- One pole of the charging point at a robot's tail. A sprung pin of the dock presses on it, with up to 20 A at 48 V.
- The pin may land 12 mm off centre in any direction. The other pole is 80 mm away.
- It sits on the front face of a plastic block, which is the datum. An 8.4 mm bore leads back through block and sleeve and ends 22 behind the datum.
- There a ring terminal, 1.2 thick with an 8.4 hole, must be connected so that creeping plastic can't loosen it.
- An insulating cap encloses the back; its inside ends 42.5 behind the datum.
- Rain, road salt and daily docking.
- Yearly need: 120.

Contact face and conductor are made as one piece, so there is no joint between them to corrode. It is turned from copper and plated with 5 µm of nickel, which keeps the face from tarnishing in the rain.

The head is 32 mm across and 5 thick. A 2 mm chamfer leaves a flat of 28 mm, so a pin 12 mm off centre still lands on it. Between the two heads 48 mm remain free.

The M8 stud is 41 mm long. Of this, 22 mm lie in the plastic and 19 stand out behind. That takes a washer and a thin nut to hold the contact, then the terminal and a locking nut, 16 mm in all. The terminal is thus clamped between metal only. The stud ends 1.5 mm short of the cap.

At 20 A the thread's 36 mm² carry about 0.55 A/mm², so heating is negligible.

The part in CadQuery (millimetres):

```python
"""Charging contact."""

import cadquery as cq

CONTACT_D = 32
CONTACT_BLOCK = (136, 48, 12)
CONTACT_SLEEVE = (32, 10)

CONTACT_STUD = CONTACT_BLOCK[2] + CONTACT_SLEEVE[1] + 19

head = cq.Workplane("XY").circle(CONTACT_D / 2).extrude(5).faces(">Z").edges().chamfer(2)
stud = cq.Workplane("XY").circle(4).extrude(-CONTACT_STUD).faces("<Z").edges().chamfer(1)

result = head.union(stud)
```
